This plate is the floor of a motorised swivel stage and its only seat on the host. Origin: swivel axis, underside; mm.

- Host: M6 screws from below at (−95,±78), (25,78), (62,−70); Ø6 dowels at (−95,62), (62,62).
- Uprights stand 7 up. Their M4 threads: y −101, x −102.5, −57.5, −12.5, 32.5; y 101, x −107, −67, −12, 32; x −131, y 12, 84. Corner block: (76,−101.5), (95,−83), (96,−52).
- Ø4 dowels project 4 down at (−80,−101), (10,−101), (−82,101), (23,101), (62,−103), (85,−103), and at (−131,30), (−131,66) on a plate that slides in from −x.
- A driver from below must reach (−14.5,±35.1), (−35.1,±14.5).
- A 2.5 thick cover, x −27 to 45, y −107 to 56, must stay off the host; M3 at x −21, 39, y −84, 50.
- Connector bracket: M3 at x −111, y −59, −48, −37, −26, −15. The screw at y −37 earths this plate, so its thread stays bare when the plate is anodised.
- Host's skirt cover: M4 in the front edge at x −111, 3.5 up.

Torque 126 N·m. 150 yearly.

Everything stacks on this plate, so it is milled from 10 mm 6061-T6 and faced to 7. That gives the M6 screws 7 mm of thread. At 126 N·m the host's dowels, 157 mm apart, take 0.8 kN each, or 19 MPa on 6 × 7 mm.

Each dowel pair but the sliding plate's gets one round hole and one slot 1 mm longer than wide, so small errors in spacing don't jam the parts. The sliding plate's dowels run in two tracks, 4 and 5 mm wide and 4.5 deep, open at the left edge.

The cover lies in a recess 3 mm deep. Its 2.5 mm sheet then stays 0.5 behind the seating face, and 4 mm of plate remains for the M3 threads. Inside the recess a 58 × 108 hatch reaches two of the hidden screws; two Ø9 holes reach the others. All M4 heads are countersunk, so the underside stays flat.

The model, in FreeCAD:

```python
"""Base plate."""

import math
import FreeCAD as App
import Part
from FreeCAD import Vector

PITCH = {2.5: 0.45, 3: 0.5, 4: 0.7, 5: 0.8, 6: 1}
CORE = {2.5: 2.05, 3: 2.5, 4: 3.3, 5: 4.2, 6: 5}
CLEAR = {2.5: 2.9, 3: 3.4, 4: 4.5, 5: 5.5}  # ISO 273 medium
SINK = {3: 6.72, 4: 8.96}  # ISO 10642 heads
DOWEL_D, DOWEL_L, DOWEL_IN = 4, 10, 6  # ISO 2338; DOWEL_IN is the pressed length
DOWEL_ROOM = DOWEL_L - DOWEL_IN + 0.5
DOWEL_SLOT = 1  # the second dowel of a pair stands in a slot this much longer than wide


def polar(r, angle):
    return r * math.cos(math.radians(angle)), r * math.sin(math.radians(angle))


def bolt_circle(d, count, start=0):
    return [polar(d / 2, start + k * 360 / count) for k in range(count)]


PLATE_T = 7
LEFT = -143
FRONT = -107
REAR = 109
CORNER_R = 28
REAR_RIGHT_R = 70
FRONT_X0 = LEFT + CORNER_R
FRONT_X1 = 45
FRONT_T = 12
FRONT_MID, FRONT_Y = (FRONT_X0 + FRONT_X1) / 2, FRONT + FRONT_T / 2
FRONT_SCREWS = [FRONT_MID + 45 * k for k in (-1.5, -0.5, 0.5, 1.5)]
FRONT_DOWELS = [FRONT_MID - 45, FRONT_MID + 45]
SKIRT_X = (FRONT_X0 + 4, FRONT_X1 - 4)  # screws of the host's skirt cover
SKIRT_TAP = 7.5
REAR_Y = 101
REAR_SCREWS, REAR_DOWELS = [-107, -67, -12, 32], [-82, 23]
SIDE_X = -131
SIDE_SCREWS = [12, 84]
SIDE_DOWELS, SIDE_TRACKS = [30, 66], [DOWEL_D, DOWEL_D + DOWEL_SLOT]  # its dowels run to the ends of two tracks in the base, this wide
WALL_SCREWS = [*((x, FRONT_Y) for x in FRONT_SCREWS), *((x, REAR_Y) for x in REAR_SCREWS), *((SIDE_X, y) for y in SIDE_SCREWS)]
WALL_DOWELS = [*((x, FRONT_Y) for x in FRONT_DOWELS), *((x, REAR_Y) for x in REAR_DOWELS)]
BLOCK_X1 = 102
BLOCK_LEG = 8
BLOCK_SCREWS = [(76, -101.5), (95, -83), (96, -52)]
BLOCK_DOWELS = [(x, FRONT + BLOCK_LEG / 2) for x in (62, 85)]
BASE_DOWELS = WALL_DOWELS + BLOCK_DOWELS  # in pairs: the first in a hole, the second in a slot
COVER_X0 = -27
COVER_Y1 = 56
COVER_R = 6
COVER_SEAT = 3  # the recess is deeper than the sheet is thick, so the base alone bears on the host
COVER_SCREWS = [(x, y) for x in (COVER_X0 + 6, FRONT_X1 - 6) for y in (-84, COVER_Y1 - 6)]
HATCH, ACCESS_D = ((5, -14), 58, 108, 8), 9  # the hatch and two holes let a driver reach the tension screws
MOUNT_HOLES = [(-95, -78), (-95, 78), (25, 78), (62, -70)]  # tapped M6, for the host's screws from below
HOST_PINS, HOST_PIN_D = [(x, 62) for x in (-95, 62)], 6  # H7 hole and slot for the host's ISO 2338 dowels, so the stage comes back to its place
BASE_SPARE = (-122, -92)
TENSION_TAPS = bolt_circle(76, 8, 22.5)
TENSION_SCREWS = [p for p in TENSION_TAPS if p[0] < 0]  # these lock the motor's plate once the belt is tight
PANEL_X = -127
PANEL_Y = -37
PANEL_HOLES = [(16, -22), (16, 22)]
EARTH_HOLES = [(16, 11 * k) for k in (-1, 0, 1)]  # the bracket's foot is the earth bar: deck, host's core, power connector
PANEL_SCREWS, EARTH_SCREWS = ([(PANEL_X + x, PANEL_Y + y) for x, y in holes] for holes in (PANEL_HOLES, EARTH_HOLES))
SUNK_SCREWS = [p for p in WALL_SCREWS if p[1] == FRONT_Y and p[0] > COVER_X0]  # these lie under the bottom cover
BASE_SCREWS = BLOCK_SCREWS + [p for p in WALL_SCREWS if p not in SUNK_SCREWS]
ACCESS_HOLES = [p for p in TENSION_SCREWS if p[0] < COVER_X0]


def outline(points):
    """A face through corners (x, y) or (x, y, radius)."""
    corners = [Vector(p[0], p[1], 0) for p in points]
    bends = []
    for i, (corner, point) in enumerate(zip(corners, points)):
        if len(point) < 3:
            bends.append([corner])
            continue
        r = point[2]
        u = (corners[i - 1] - corner).normalize()
        v = (corners[(i + 1) % len(corners)] - corner).normalize()
        half = u.getAngle(v) / 2
        middle = corner + (u + v).normalize() * (r / math.sin(half) - r)
        bends.append([corner + u * (r / math.tan(half)), middle, corner + v * (r / math.tan(half))])
    edges = []
    for bend, following in zip(bends, bends[1:] + bends[:1]):
        if len(bend) == 3:
            edges.append(Part.Arc(*bend).toShape())
        edges.append(Part.LineSegment(bend[-1], following[0]).toShape())
    return Part.Face(Part.Wire(edges))


def window(centre, wide, high, corner):
    return outline([(centre[0] + u * wide / 2, centre[1] + v * high / 2, corner) for u, v in ((-1, -1), (1, -1), (1, 1), (-1, 1))])


def slot(x0, x1, y, width, z=0):
    """A level face with round ends about (x0, y) and (x1, y)."""
    r = width / 2
    a, b = Vector(x0, y - r, z), Vector(x1, y - r, z)
    c, d = Vector(x1, y + r, z), Vector(x0, y + r, z)
    return Part.Face(Part.Wire([
        Part.LineSegment(a, b).toShape(),
        Part.Arc(b, Vector(x1 + r, y, z), c).toShape(),
        Part.LineSegment(c, d).toShape(),
        Part.Arc(d, Vector(x0 - r, y, z), a).toShape(),
    ]))


def bored(d, depth, place, way=Vector(0, 0, 1)):
    return Part.makeCylinder(d / 2, depth, place, way)


def blind_tapped(m, depth, place, way):
    return [bored(m, depth, place, way), bored(CORE[m], depth + 3 * PITCH[m], place, way)]


def countersunk(m, through, place):
    """A screw hole that goes up from its head."""
    return [bored(CLEAR[m], through, place), Part.makeCone(SINK[m] / 2, CLEAR[m] / 2, (SINK[m] - CLEAR[m]) / 2, place)]


def dowel_slot(place, d=DOWEL_D):
    x, y = place
    return slot(x - DOWEL_SLOT / 2, x + DOWEL_SLOT / 2, y, d)


BASE_OUTLINE = [(LEFT, FRONT, CORNER_R), (BLOCK_X1, FRONT), (BLOCK_X1, REAR, REAR_RIGHT_R), (LEFT, REAR, CORNER_R)]
COVER_RECESS = [(COVER_X0 - 0.3, FRONT - 12), (FRONT_X1 + 0.3, FRONT - 12), (FRONT_X1 + 0.3, COVER_Y1 + 0.3, COVER_R), (COVER_X0 - 0.3, COVER_Y1 + 0.3, COVER_R)]


def side_track(width):
    """The middle of a track's open end and of its round end."""
    return LEFT - width, SIDE_X + (DOWEL_D - width) / 2


THROUGH = Vector(0, 0, PLATE_T)

plate = outline(BASE_OUTLINE).extrude(THROUGH)
plate = plate.cut(outline(COVER_RECESS).extrude(Vector(0, 0, COVER_SEAT)))
plate = plate.cut(window(*HATCH).extrude(THROUGH))

holes = []
for x, y in BASE_SCREWS:
    holes += countersunk(4, PLATE_T, Vector(x, y, 0))
for x, y in SUNK_SCREWS:
    holes += countersunk(4, PLATE_T, Vector(x, y, COVER_SEAT))
for pairs, d in ((BASE_DOWELS, DOWEL_D), (HOST_PINS, HOST_PIN_D)):
    holes += [bored(d, PLATE_T, Vector(x, y, 0)) for x, y in pairs[::2]]
    holes += [dowel_slot(place, d).extrude(THROUGH) for place in pairs[1::2]]
for y, width in zip(SIDE_DOWELS, SIDE_TRACKS):
    x0, x1 = side_track(width)
    holes.append(slot(x0, x1, y, width, PLATE_T - DOWEL_ROOM).extrude(Vector(0, 0, DOWEL_ROOM)))
for d, places in (
    (ACCESS_D, ACCESS_HOLES),
    (6, MOUNT_HOLES),
    (3, [*COVER_SCREWS, *PANEL_SCREWS, *EARTH_SCREWS, BASE_SPARE]),
):
    holes += [bored(d, PLATE_T, Vector(x, y, 0)) for x, y in places]
holes += blind_tapped(4, SKIRT_TAP, Vector(SKIRT_X[0], FRONT, PLATE_T / 2), Vector(0, 1, 0))

for hole in holes:
    plate = plate.cut(hole)

result = plate.removeSplitter()
Part.show(result)
```
